Design the large gear that steers one wheel of a rover. It sits on a 25 mm column with an 8 × 5 × 22 key, seated 3.1 mm deep and centred at height 0. It also keeps two ball bearings apart: their inner rings, 32 mm across, bear on it at heights −20 and 20. The pinion has 18 teeth of module 1.25 and 20°, stands 45 mm from the column and has teeth from −1.5 to 9.5; the ratio is 3:1. A 5 mm stop pin, pressed in at radius 27 on the key's side, hangs down to −15 and meets end stops. The room is 72 mm across from −5 to 13, and 47 mm beyond, except where the pin passes. The column turns at 30 rpm with 10 N m, 20 at the peak, in grease. Yearly need: four.

Three times 18 teeth makes 54, with a pitch circle of 67.5 mm and tips at 70 mm, inside the 72 mm room. At 20 N m the teeth carry 593 N. With a 10 mm face that is 593/(10 × 1.25 × 0.4) = 119 MPa, easy for tempered 42CrMo4. At 30 rpm I see no need to harden and grind it, so it is turned, broached, hobbed and blackened.

The hub is 40 mm long and doubles as the spacer between the bearings. It is 33 mm thick, but its ends drop to 32 so that they touch only the inner rings. The keyway runs right through for the broach and leaves 1.5 mm of hub over its corners, and less than 1 mm at the stepped ends.

The stop pin's hole is reamed to 4.99 mm, only 0.01 mm under size. An m6 dowel is itself 0.004 to 0.012 mm over size, so the press fit is 0.014 to 0.022 mm. That gives 294 to 462 MPa of pressure, at which no more than the skin of the hole yields. In a hole 0.03 mm under size at least 0.034 mm would have to give: 0.034 × 210 000/(2 × 5) = 714 MPa, beyond the steel's yield of about 650, and only 2.7 mm from the tooth roots. Ten 11 mm holes lighten the web; the pin has the eleventh place. They leave 3.2 mm of rim under the teeth.

The model, in build123d:

```python
"""Steering gear."""

import math
from collections import namedtuple
from functools import cache
from build123d import *

CUT = Mode.SUBTRACT
UP = (0, 0, 1)
DOWN = (0, 0, -1)
FRONT = Plane.XZ  # sketches in x and z, extruded along -y
PITCH = {3: 0.5, 4: 0.7, 5: 0.8, 6: 1.0, 8: 1.25}
DRILL_POINT = 118
Holes = namedtuple("Holes", "kind d depth at along blind sink pitch", defaults=(DOWN, False, 0, 0))  # kind: drill, ream or tap
Turned = namedtuple("Turned", "outside inside", defaults=((),))  # chains of (diameter, z), z rising
Gear = namedtuple("Gear", "teeth start end bore blank")


def polar(r, angle):
    return r * math.cos(math.radians(angle)), r * math.sin(math.radians(angle))


def ring_of(count, pcd, z, first=45, centre=(0, 0)):
    return [(centre[0] + x, centre[1] + y, z) for x, y in (polar(pcd / 2, first + 360 * k / count) for k in range(count))]


def outline(corners, level=0, plane=Plane.XY):
    """A sketch through corners (x, y) or (x, y, radius)."""
    points, runs, edges = [Vector(*c[:2]) for c in corners], [], []
    for k, p in enumerate(points):
        a, b = (points[k - 1] - p).normalized(), (points[(k + 1) % len(points)] - p).normalized()
        r, half = (corners[k][2] if len(corners[k]) > 2 else 0), math.radians(a.get_angle(b)) / 2
        runs.append((p + a * (r / math.tan(half)), p + (a + b).normalized() * (r / math.sin(half) - r), p + b * (r / math.tan(half))) if r else (p, None, p))
    for (start, middle, end), following in zip(runs, runs[1:] + runs[:1]):
        if middle is not None:
            edges.append(Edge.make_three_point_arc(start, middle, end))
        if (following[0] - end).length > 1e-6:
            edges.append(Edge.make_line(end, following[0]))
    face = Face(Wire(edges))
    return plane.offset(level) * (face if face.normal_at().Z > 0 else -face)


def oblong(x0, x1, y0, y1, r=0, level=0, plane=Plane.XY):
    return outline([(x0, y0, r), (x1, y0, r), (x1, y1, r), (x0, y1, r)], level, plane)


def disc(d, level=0, at=(0, 0), plane=Plane.XY):
    return plane.offset(level) * Face(Wire.make_circle(d / 2, Plane((at[0], at[1], 0))))


def steps(start, *lands, edge=0.5, bore=False):
    """The chain of a stepped shaft or bore from lands (diameter, end); every proud corner is chamfered."""
    chain, out = [], -1 if bore else 1
    for k, (d, end) in enumerate(lands):
        for z, other, way in ((start, k - 1, 1), (end, k + 1, -1)):
            drop = out * (d - lands[other][0]) / 2 if 0 <= other < len(lands) else math.inf
            c = min(edge, drop, (end - start) / 3)
            chain += [(d - 2 * out * c, z), (d, z + way * c)][::way] if c > 0 else [(d, z)]
        start = end
    return [p for k, p in enumerate(chain) if not k or math.dist(p, chain[k - 1]) > 1e-6]


def half_section(turned):
    inside = turned.inside or [(0, turned.outside[0][1]), (0, turned.outside[-1][1])]
    return outline([(d / 2, z, *r) for d, z, *r in [*turned.outside, *inside[::-1]]], plane=FRONT)


def core_of(holes):
    """Diameter and depth of the drill that goes ahead of a tap or reamer."""
    pitch = holes.pitch or PITCH.get(holes.d, 0)
    return {"tap": (round(holes.d - pitch + 0.01, 1), holes.depth + 2.5 * pitch), "ream": (round(holes.d - 0.2, 1), holes.depth + 1)}.get(holes.kind, (holes.d, holes.depth))


def drill(*patterns):
    """Cuts patterns of holes in the part being built; threads are plain, at their major diameter."""
    tools = []
    for h in patterns:
        core, deep = core_of(h)
        mouth = [(h.sink, -1), (h.sink, 0), (h.d, (h.sink - h.d) / 2)] if h.sink else [(h.d, -1)]
        step = [(core, h.depth), (core, deep)] if core < h.d else []
        end = [(h.d, h.depth), *step, (0, deep + core / 2 / math.tan(math.radians(DRILL_POINT / 2)))] if h.blind else [(h.d, h.depth + 0.5), (0, h.depth + 0.5)]
        tool = Solid.revolve(outline([(d / 2, z) for d, z in [(0, -1), *mouth, *end]], plane=FRONT), 360, Axis.Z)
        tools += [Plane(p, z_dir=h.along) * tool for p in h.at]
    add(tools, mode=CUT)


def keyway_top(key, shaft):
    return shaft / 2 - key.seat + key.h + 0.1


LINK_GAP = 54
Ring = namedtuple("Ring", "d D w land", defaults=(0,))
Key = namedtuple("Key", "w h length seat")
B6005 = Ring(25, 47, 12, 32)
BIG_KEY = Key(8, 5, 22, 3.1)
MODULE, PRESSURE_ANGLE, BACKLASH = 1.25, 20, 0.08  # all gears
STEEL_TIGHT = 0.01  # taken off the reamed hole in steel that an m6 dowel is pressed into


def tip_d(teeth):
    return MODULE * (teeth + 2)


def tooth_outline(teeth, level):
    """Involute teeth, the first on +x."""
    pitch, alpha = MODULE * teeth / 2, math.radians(PRESSURE_ANGLE)
    base, tip, root = pitch * math.cos(alpha), pitch + MODULE, pitch - 1.25 * MODULE
    involute = lambda a: math.tan(a) - a
    half = lambda r: math.degrees((math.pi * MODULE / 2 - BACKLASH) / (2 * pitch) + involute(alpha) - involute(math.acos(min(base / r, 1))))
    low = max(base, root + 0.4 * MODULE)
    flank = [(r, half(r)) for r in (low, (low + tip) / 2, tip)]
    edges = []
    for k in range(teeth):
        point = lambda r, a: (*polar(r, 360 * k / teeth + a), level)
        gap = [point(*flank[0]), point(root + 0.12 * MODULE, flank[0][1] + math.degrees(0.13 * MODULE / root)), point(root, 180 / teeth)]
        far = [gap[2], point(root + 0.12 * MODULE, 360 / teeth - flank[0][1] - math.degrees(0.13 * MODULE / root)), point(low, 360 / teeth - flank[0][1])]
        edges += [Edge.make_three_point_arc(*three) for three in ([point(r, -a) for r, a in flank], [point(tip, a) for a in (-half(tip), 0, half(tip))], [point(*f) for f in flank[::-1]], gap, far)]
    return Face(Wire(edges))


def cut_teeth(gear):
    extrude(disc(tip_d(gear.teeth) + 2, gear.start).cut(tooth_outline(gear.teeth, gear.start)), gear.end - gear.start, dir=UP, mode=CUT)


def cut_keyway(key, bore, start, end):
    extrude(oblong(0, keyway_top(key, bore), -key.w / 2, key.w / 2, level=start), end - start, mode=CUT)


PIVOT_Z = LINK_GAP / 2
LUG_R = 8
HEAD_H = PIVOT_Z + LUG_R  # half the height of the housing round the gear and its bearings
LIP_T = 3
BEARING_Z = HEAD_H - LIP_T
STOP_PIN = (5, 24)
STOP_R = 27
STEER_HUB = BEARING_Z - B6005.w
STEER_GEAR = Gear(54, -1, 9, B6005.d, Turned(steps(-STEER_HUB, (B6005.land, 1 - STEER_HUB), (33, -1), (tip_d(54), 9), (33, STEER_HUB - 1), (B6005.land, STEER_HUB), edge=0.3), steps(-STEER_HUB, (B6005.d, STEER_HUB), edge=0.3, bore=True)))
STOP_PIN_HOLE = Holes("ream", STOP_PIN[0] - STEEL_TIGHT, STEER_GEAR.end - STEER_GEAR.start, [(STOP_R, 0, STEER_GEAR.end)])
STEER_GEAR_HOLES = Holes("drill", 11, STEER_GEAR.end - STEER_GEAR.start, ring_of(11, 47, STEER_GEAR.end, 0)[1:])


@cache
def make_steering_gear():
    with BuildPart() as gear:
        revolve(half_section(STEER_GEAR.blank), Axis.Z)
        cut_teeth(STEER_GEAR)
        cut_keyway(BIG_KEY, STEER_GEAR.bore, -STEER_HUB, STEER_HUB)
        drill(STOP_PIN_HOLE, STEER_GEAR_HOLES)
    return gear.part


result = make_steering_gear()
```
